Two inner tines of a grapple jaw hang on the jaw's 40 mm pivot pin, and one part has to hold them apart and carry them on it. Measured from the middle plane, each tine is a 20 mm plate with its inner face at 48 mm and a 52.4 mm hole. Bearing housings of the fixed frame begin at 73 mm on each side and must not rub. The pin is locked to the same jaw, so it turns together with this part. A link pulls on the two tines, and with the jaw blocked shut the pin sees 270 kN in all from them. Dirt and shock are normal. One is needed for each of 200 grapples a year.

Pin and tines turn together, so no bush is needed and the 40 mm bore sits directly on the pin. The tube is 144 mm long, which leaves 1 mm to each housing. Reaching so close lets the load pass to the pin right beside the bearings, and this keeps the pin's bending down. Over the full length, 270 kN presses with 270,000 / (40 x 144) = 47 MPa on average.

Shoulders at 48 mm from the middle set the tines 96 mm apart. Between them the tube is 60 mm thick, with a 10 mm wall. Spigots of 52 mm pass through the tines and stand 4 mm proud, where a fillet can be laid outside as well as at the shoulder.

It is turned from S355. Boring and honing come after welding, since the heat of four seams would distort a finished bore.

CAD program (build123d, mm):

```python
"""Root tube. Carries the far inner tines on the pivot pin"""

from build123d import *

def section(outside, inside=None):
    """Half section of a round piece about z, from (diameter, z) points of its outside and its bore, both with rising z."""
    inside = inside or [(0, outside[0][1]), (0, outside[-1][1])]
    with BuildSketch(Plane.XZ) as sketch:
        with BuildLine():
            Polyline(*dict.fromkeys((d / 2, z) for d, z in outside + inside[::-1]), close=True)
        make_face()
    return sketch.sketch


def bore(d, z0, z1, lead=1):
    """A bore with a lead-in at each end."""
    return [(d + 2 * lead, z0), (d, z0 + lead), (d, z1 - lead), (d + 2 * lead, z1)]


THICK = 20  # inner tines
HEAVY = 25  # thickness of the link's two bars, which pull on the tines
TIMING_OUTER = 98  # outer faces of these bars, from the middle plane
FAR_INNER = 68
TIMING_INSIDE = TIMING_OUTER - HEAVY  # their inner faces; the bearing housings begin at the same level
END_PLAY = 1  # between the tube and each housing
EYE_HALF = TIMING_INSIDE - END_PLAY  # half the tube's length
PIVOT_D = 40
BOSS_D = 60
BOSS_SPIGOT = 52


def spigot_tube(d, shoulder, spigot, half):
    """Outside of a tube between two plates, with a spigot at each end."""
    end = [(d, shoulder), (spigot, shoulder), (spigot, half - 1), (spigot - 2, half)]
    return [(d, -z) for d, z in end[::-1]] + end


with BuildPart() as tube:
    revolve(section(spigot_tube(BOSS_D, FAR_INNER - THICK, BOSS_SPIGOT, EYE_HALF), bore(PIVOT_D, -EYE_HALF, EYE_HALF)), Axis.Z)

result = tube.part
```
